This cover closes the electronics of a servo drive that stands upright on a cabinet's back plate. Measure depth back from the front joint, height from the foot, and width from the heat sink's face. The sink is 168 high, and its 4 mm mounting leg starts at depth 156. Four M3 pillars end at width 45.6, at (depth, height) 21, 156; 96, 12; 145, 22; and 145, 146. Capacitors also end at 45.6. A grommet for two leads, 7 across, stands 0.8 proud of the sink's face at 152.1, 31, and needs room. Boards need heights 7 to 161 as far back as 101, and 16 to 152 behind that. Two M5 mounting screws, at width 36 and heights 5.5 and 162.5, must stay reachable. The front panel is 41.5 wide here and has a hook near top and bottom: barb tips at heights 3.8 and 164.2, 8.25 deep. The cover must lock them. Air must pass upward, a 12 mm finger must not, and 310 V is inside. 10,000 a year.

At 10,000 a year a mould pays, and flame-rated PC-ABS suits a cover round 310 V. Walls are 2 mm, and the cover is 51.5 wide, enough for the capacitors.

Behind depth 104 it is 12 lower at top and bottom. That leaves 52 mm in front of each M5 screw, enough for a short angled key but not for a straight driver. The front 10 mm is only 41.5 wide and meets the panel flush.

Inside top and bottom a rib stands just ahead of each hook and overlaps its barb by at least 0.7 mm. The cover slides on sideways, so fitting it locks the panel, and its four screws hold both. Their heads sit in wells below the surface.

Eleven rows of slots, 2.8 wide, in floor and roof let air rise; bridges stiffen them. Twelve more in the side serve the capacitors. One larger opening in the lowered roof, 8 × 9, stops the finger's body, but its tapered tip must be tried there.

The model, in build123d:

```python
"""Case."""

from functools import cache
from math import cos, hypot, radians, sin, tan
from build123d import *

DRAFT = 0.6
SHUT_OFF = 3.5  # the lean of an edge along which a mould's halves shut on each other
CLEAR = {3: 3.4, 4: 4.5, 5: 5.5, 6: 6.6}  # ISO 273
DRIVE_H = 168
SINK_DEPTH = 160
SINK_FACE = 36.5
LEG_T = 4
GROMMET_D = 5
CASE_WALL, CASE_W, NOSE_W, NOSE_L, CASE_STEP_AT, CASE_STEP = 2, 51.5, 41.5, 10.2, 104, 12
CASE_END = SINK_DEPTH - LEG_T - 0.3
MOUTH_LEAN, MOUTH_LAND, MOUTH_BEVEL = 0.45, 0.1, 20  # the case's open end; its two walls are bevelled inside
VENTS, VENT_FIRST, VENT_PITCH, VENT_W, VENT_MID, VENT_L, VENT_BOW, VENT_BOW_L = 11, 23.5, 7, 2.8, 21.5, 33, 3.2, 20
VENT_BRIDGES, VENT_BRIDGE_W, REAR_VENT = 17.5, 1.5, (138, 146, 15.5, 24.5)
SIDE_VENTS, SIDE_VENT_L = [(102 + k * VENT_PITCH, z) for k in range(6) for z in (30, 104)], 16  # air for the bus capacitors
ROOT_R = 0.6  # at the roots of the two ribs; corners between walls are rounded with half the wall
TONGUE_OUT = 3.8
BARB = 1.2
CATCH_AT = 7
CATCH_W = 1.3
BOARD_T = 1.6
LOW_PILLAR = 9
TALL_PILLAR = 35
POWER_X = SINK_FACE + LOW_PILLAR
POWER_TOP = POWER_X + BOARD_T
CASE_POSTS = [(21, 156), (96, 12), (145, 22), (145, 146)]
RESISTOR_LEAD = (152.1, 31)
UP = (Align.CENTER, Align.CENTER, Align.MIN)
CUT, KEEP = Mode.SUBTRACT, Mode.INTERSECT


def polar(r, angle):
    return r * cos(radians(angle)), r * sin(radians(angle))


def outline(points, plane=Plane.XY):
    """A polygon; a third number in a corner is its radius."""
    with BuildSketch(plane) as s:
        Polygon(*[p[:2] for p in points], align=None)
        for r in sorted({p[2] for p in points if len(p) > 2}):
            corners = [p for p in points if p[2:] == (r,)]
            fillet([v for v in s.vertices() if any(hypot(v.X - p[0], v.Y - p[1]) < 1e-4 for p in corners)], r)
    return s.sketch


def oblong(x0, x1, y0, y1, at=0, r=0, plane=Plane.XY):
    with BuildSketch(plane.offset(at)) as s:
        with Locations(((x0 + x1) / 2, (y0 + y1) / 2)):
            Rectangle(x1 - x0, y1 - y0)
        if r:
            fillet(s.vertices(), r)
    return s.sketch


def discs(d, spots=((0, 0),), at=0, plane=Plane.XY):
    with BuildSketch(plane.offset(at)) as s:
        with Locations(*spots):
            Circle(d / 2)
    return s.sketch


def creases(part):
    """The edges at which two faces meet at an angle."""
    normals = {}
    for face in part.faces():
        for edge in face.edges():
            normals.setdefault(edge, []).append(face.normal_at(edge @ 0.5))
    return [edge for edge, (a, *others) in normals.items() if any(a.get_angle(b) > 5 for b in others)]


@cache
def case_body(wall):
    """The case's outside, or with a wall the room in it. x runs back, y up, z away from the sink."""
    low, high, step, end, past = wall, DRIVE_H - wall, CASE_STEP_AT - wall, CASE_END - wall, SINK_DEPTH + 5
    outer, inner = 3 - wall / 2, 1 + wall
    with BuildPart() as p:
        extrude(outline([(-9, low), (step, low, outer), (step, low + CASE_STEP, inner), (past, low + CASE_STEP), (past, high - CASE_STEP),
                         (step, high - CASE_STEP, inner), (step, high, outer), (-9, high)]), CASE_W + 1, taper=DRAFT)
        plan = [(-3 * wall, 0), (end, 0), (end - 0.5, NOSE_W - wall / 4, outer), (CASE_END - 5.5 - 0.6 * wall, CASE_W - wall, outer),
                (NOSE_L + 0.2 + wall, CASE_W - wall, outer), (NOSE_L + wall, NOSE_W - wall, inner), (MOUTH_LEAN - wall, NOSE_W - wall)]
        extrude(outline(plan, Plane.XZ.offset(1)), -DRIVE_H - 2, mode=KEEP)
        if wall:
            fillet([e for e in creases(p.part) if e.center().X > 0 and e.center().Z > wall], wall / 2)
    return p.part


def mouth_ridge(z):
    """Where the bevel begins on the end of the case's lower wall, that far from the sink."""
    return MOUTH_LEAN * z / NOSE_W, MOUTH_LAND + z * tan(radians(SHUT_OFF))


def mouth_bevel(z):
    (x, y), (run, rise) = mouth_ridge(z), polar(2 * CASE_WALL, 90 - MOUTH_BEVEL)
    return outline([(x - run, y - rise), (x + run, y + rise), (x - run, y + rise)], Plane.XY.offset(z))


def vent_rows(plane):
    with BuildSketch() as slot:
        with BuildLine():
            FilletPolyline((0, -VENT_L / 2), (0, -VENT_BOW_L / 2), (-1.3 * VENT_BOW, 0), (0, VENT_BOW_L / 2), (0, VENT_L / 2), radius=14)
            offset(amount=VENT_W / 2)
        make_face()
    with BuildSketch(plane) as s:
        with Locations(*[(VENT_FIRST + k * VENT_PITCH, VENT_MID) for k in range(VENTS)]):
            add(slot.sketch)
        with Locations((0, VENT_MID)), GridLocations(0, VENT_BRIDGES, 1, 2):
            Rectangle(2 * CASE_END, VENT_BRIDGE_W, mode=CUT)
    return s.sketch


@cache
def grommet_room():
    """A notch in the foot of the case's rear wall."""
    with BuildPart() as p:
        extrude(discs(GROMMET_D + 6, [RESISTOR_LEAD]), 1.2, taper=5)
    return p.part


seat = POWER_TOP + TALL_PILLAR - SINK_FACE
with BuildPart() as p:
    add(case_body(0))
    add([case_body(CASE_WALL), grommet_room()], mode=CUT)
    bevel = loft([mouth_bevel(z) for z in (0, NOSE_W - 1.5 * CASE_WALL)], ruled=True, mode=CUT)
    mirror(bevel, Plane.XZ.offset(-DRIVE_H / 2), mode=CUT)
    with BuildSketch(Plane.XY.offset(CASE_W)):
        with Locations(*SIDE_VENTS):
            SlotOverall(SIDE_VENT_L, VENT_W, rotation=90)
    extrude(amount=-CASE_WALL, taper=5, mode=CUT)
    for y in (0, DRIVE_H):
        extrude(vent_rows(Plane.XZ.offset(-y)), 2 * CASE_WALL, both=True, mode=CUT)
    extrude(oblong(*REAR_VENT, CASE_STEP - DRIVE_H, 1.5, Plane.XZ), 2 * CASE_WALL, both=True, mode=CUT)
    # ribs that slide in front of the panel's hooks
    crest, roof = TONGUE_OUT + BARB - 0.5, NOSE_W - CASE_WALL + 0.5
    for wall, way in ((0, 1), (DRIVE_H, -1)):
        loft([oblong(CATCH_AT - CATCH_W / 2 - grow, CATCH_AT + CATCH_W / 2 + grow, *sorted((wall + way, wall + way * (crest + grow))), z)
              for z, grow in ((0, 0), (roof, 0.4))], ruled=True)
    roots = [e for e in creases(p.part) if e.length > NOSE_W / 2 and abs(e.center().X - CATCH_AT) < CATCH_W]
    fillet([e for e in roots if not 2 * CASE_WALL < e.center().Y < DRIVE_H - 2 * CASE_WALL], ROOT_R)
    # screw wells
    with Locations(*[(*post, seat) for post in CASE_POSTS]):
        Cone(5, 5.2, CASE_W - seat - 1, align=UP)
        Cylinder(CLEAR[3] / 2, CASE_WALL, align=UP, mode=CUT)
    with Locations(*[(*post, seat + CASE_WALL) for post in CASE_POSTS]):
        Cone(3.3, 3.5, CASE_W - seat, align=UP, mode=CUT)

result = p.part
```
